This part blows hot air into the smoke at the top of a stove's fire and helps to carry a 1.9 kg insulating board, 508 mm wide, that lies on it and on a second support. It spans two air channels whose inner walls are 256 mm left and right of the centre line, 3 mm thick, with 40 mm of room behind each. The channels' undersides are 30 mm below the centres of the holes, and the 41 mm beneath them is open as far out as the channels reach. The left wall has a 25.5 mm hole with a tooth 5 mm wide that reaches 2.75 mm inward, 35 degrees from the top towards the door; the right wall has a plain 26 mm hole. Air leaves towards the door, 15 degrees below level, through about 120 mm2 spread over some 460 mm. It must go in and out by hand from inside the firebox, and a loose 3.7 mm pin, dropped in from above, 272 mm left and 1 mm behind the tube's axis, has to keep it from turning. It runs near 700 C; 2,000 are needed a year.

Stock 304 stainless tube, 25 x 1.5 mm, fits both holes and withstands the heat better than mild steel. Even with the whole board on it, 18.6 N x 512 mm / 8 over a section modulus of 614 mm3 gives about 2 MPa.

It is 542 mm long and sits off centre, 20 mm past the left wall's inner face and 10 mm past the right's. Sliding it 20 mm to the right frees the left end, and the right channel has room for that. The left end then drops and passes under the left channel, which draws the right end out of its hole, and the tube tilts out.

An L-shaped slot, 6 mm wide, in the left end takes the tooth: push in, turn about 40 degrees, and it is locked. The pin then drops into the slot's open leg. Fifteen 3.25 mm holes at 33 mm pitch give 124 mm2 over 462 mm. The tube is sawn, drilled and notched, with no special tooling.

The part in FreeCAD (millimetres):

```python
"""Rear tube. The origin is the tube's middle, 5 mm left of the centre line; x points right, and z the way the air leaves: to the door, 15 degrees below level."""

import FreeCAD as App
import Part
from FreeCAD import Vector

DUCT = 3
CHANNEL_X = 256
TUBE_D = 25
TUBE_WALL = 1.5
TUBE_L = 542
TUBE_X = -5
JETS = {"Front tube": (30, 3.7), "Second tube": (30, 3.5), "Third tube": (20, 3.25), "Rear tube": (15, 3.25)}  # count, diameter
JET_SPAN = 462
LOCK_W = 6
LOCK_SIDE = 4
LOCK_X = -CHANNEL_X - DUCT / 2 - TUBE_X
name = "Rear tube"

count, d = JETS[name]
tube = Part.makeCylinder(TUBE_D / 2, TUBE_L).cut(
    Part.makeCylinder(TUBE_D / 2 - TUBE_WALL, TUBE_L)
)
tube.Placement = App.Placement(
    Vector(-TUBE_L / 2, 0, 0), App.Rotation(Vector(1, 1, 1), 120)
)
jets = [
    Part.makeCylinder(
        d / 2, TUBE_D, Vector(-JET_SPAN / 2 + i * JET_SPAN / (count - 1), 0, 0)
    )
    for i in range(count)
]

# twist lock; once it is turned home, a cotter drops into its open leg
open_leg = Part.makeBox(
    LOCK_X + TUBE_L / 2 + LOCK_W / 2,
    TUBE_D,
    LOCK_W,
    Vector(-TUBE_L / 2 - LOCK_W / 2, 0, -LOCK_SIDE - LOCK_W / 2),
)
cross_leg = Part.makeBox(
    LOCK_W, TUBE_D, 2 * LOCK_SIDE, Vector(LOCK_X - LOCK_W / 2, 0, -LOCK_SIDE)
)
leg_ends = [
    Part.makeCylinder(LOCK_W / 2, TUBE_D, Vector(LOCK_X, 0, z), Vector(0, 1, 0))
    for z in (-LOCK_SIDE, LOCK_SIDE)
]
lock = open_leg.multiFuse([cross_leg] + leg_ends)

result = tube.cut(jets).cut(lock)
Part.show(result)
```
